A plug-in module of 2.7 kg locks itself into its bay and is freed by a thumb. This is the moving piece.

Datum, mm: x inward from the case's side face; y backward from the front plate's inner surface.

- It slides along x in a channel 7.3 high and 7.5 deep (y), blind at x 26.5.
- The case's steel wall, x 0.95 to 1.95, has a notch for it. The notch's rear edge, at y 7.3, takes the load.
- Locked, it stands at least 2 out of the side face, in a slot of the bay's wall. Released, nothing stands out.
- Sliding the module in must push it back by itself.
- In a shock the bay pushes it rearward with 135 N.
- A spring of 7 diameter pushes it outward from the blind end. It needs 10.5 of length when locked and gives 6 to 11 N.
- The plate, 1.2 thick, has a slot from x 9 to 17, 8.1 high, which limits the travel to 3.
- 30,000 a year.

The piece is a bolt with a thumb tab, and both fit one flat outline 7.1 mm thick. That suits pressing and sintering from iron powder: one level, no machining. The black finish resists rust.

The bolt is 18.5 mm long and stands 2.5 mm out. With 3 mm of travel it ends 0.5 mm inside the case. The tab is 5 mm wide, the slot's 8 mm less the travel, and reaches 12 mm in front of the plate for the thumb.

The nose has a ramp at 30 degrees to the direction of insertion. It starts 0.5 mm inside the side face, so the bay's edge never meets a square shoulder. The face toward the aisle is square and locks.

Midway along the nose, 135 N acts 2.2 mm from the wall: 135 x 2.2 / (7.1³ / 6) = 5 MPa. The bolt tilts against the plate at the slot's outer end, so the wall's edge carries 135 x 10.25 / 8.05 = 172 N, or 172 / (1 x 7.1) = 24 MPa. Both are small for sintered steel.

CAD program (CadQuery, mm):

```python
"""Latch. A sliding bolt. The bay's wall pushes its ramp in, a thumb its tab; the tab is at its outer stop only when the bolt is home.

Drawn locked. x runs inward, with the case's side face at x = -62; y runs forward, with the front plate's inner surface at y = 3.65.
"""

import math
import cadquery as cq

L = 375
FIT = 0.1
PLAY = 0.2
PLATE_T = 1.2
FACE_Y = L + PLATE_T
BOLT_S, BOLT_X, THROW, RAMP = 7.1, (-64.5, -46), 3, 30
BOLT_Y = L - FIT - BOLT_S / 2
THUMB_X, THUMB_L = (-53, -48), 12


def rounded(corners, thickness):
    """A plate, centred on XY, from corners (x, y) or (x, y, radius)."""
    plate = (
        cq.Workplane("XY", origin=(0, 0, -thickness / 2))
        .polyline([c[:2] for c in corners])
        .close()
        .extrude(thickness)
    )
    for x, y, r in (c for c in corners if len(c) == 3):
        plate = plate.edges("|Z").edges(cq.selectors.NearestToPointSelector((x, y, 0))).fillet(r)
    return plate


(nose, tail), (left, right) = BOLT_X, THUMB_X
y, end = BOLT_S / 2, FACE_Y + THUMB_L - BOLT_Y
latch = rounded([(nose + THROW, -y), (tail, -y, 0.3), (tail, y, 0.3), (right, y, PLAY), (right, end, 2), (left, end, 2), (left, y, PLAY),
                 (nose, y, 0.3), (nose, -y + THROW / math.tan(math.radians(RAMP)), 1)], BOLT_S)

result = latch
```
